The hip frame of our walking legs has a lower front rail and an upper rail, and this post joins them at each end. Datum is the lower rail's top face at its front edge. The lower rail runs from 0 to 25 mm rearward. The upper rail's underside is 117 mm higher, and runs from 48 to 73 mm rearward. Both are 6061 tube with a 2 mm wall, closed where the post lands. The post's outer side should finish flush with the rails' ends. The 180 N machine hangs from the upper rail, sometimes with a jerk; count on 180 N on one post. Two are needed a year, one for each side, and I'd like them to be the same piece.

The upper rail sits 48 mm further back, so the post leans: atan(48 / 117) = 22.3°. I saw it from 25 x 15 x 2 mm 6061-T6 tube, which welds to the rails and lies within their 25 mm depth. Both ends get the same slanted cut, parallel to each other, and the length between cuts is √(48² + 117²) = 126.5 mm.

With 180 N offset by 48 mm the bending moment is 8.6 N m. The tube's weak-way section modulus is about 630 mm³, so the stress is 14 MPa.

Welded all round at both ends, the post would trap air that blows out through the last of the bead. Four 3 mm vents, near both ends of the front and rear faces, let it out. They are placed so that the post, turned end for end, serves the other side.

The part in build123d (millimetres):

```python
"""Front post. Mitred at both ends, so that it leans back; its vents let the air out as it is welded shut. Turned end for end, it serves the other side.
The origin is the post's middle, 33 behind and 58.5 above the brief's datum; Z runs up the tube and -Y is the front. The rails' places below are counted from the hip axis."""

import math
from build123d import *

RAIL_W, RAIL_H, RAIL_R = 25, 15, 1
RAIL_WALL = 2
FRAME_FRONT = -60
FRAME_Z = 39
DECK_Z = FRAME_Z + RAIL_H
TOP_Y = -12
TOP_Z = 171
POST_RISE, POST_RUN = TOP_Z - DECK_Z, TOP_Y - FRAME_FRONT
VENT_D, VENT_X, VENT_END = 3, 8, 7


def box_section(w, h, wall, r):
    with BuildSketch() as section:
        RectangleRounded(w, h, r)
        Rectangle(w - 2 * wall, h - 2 * wall, mode=Mode.SUBTRACT)
    return section.sketch


POST_L = math.hypot(POST_RUN, POST_RISE)
POST_VENTS = [Plane(origin=(face * VENT_X, face * RAIL_H / 2, end * (POST_L / 2 - VENT_END) + face * RAIL_H / 2 * POST_RUN / POST_RISE), z_dir=(0, face, 0))
              for face in (-1, 1) for end in (-1, 1)]

with BuildPart() as part:
    extrude(box_section(RAIL_W, RAIL_H, RAIL_WALL, RAIL_R), POST_L, both=True)
    for end, keep in ((-1, Keep.TOP), (1, Keep.BOTTOM)):
        split(bisect_by=Plane(origin=(0, 0, end * POST_L / 2), z_dir=(0, -POST_RUN, POST_RISE)), keep=keep)
    with Locations(*POST_VENTS):
        Hole(VENT_D / 2, RAIL_WALL)

result = part.part
```
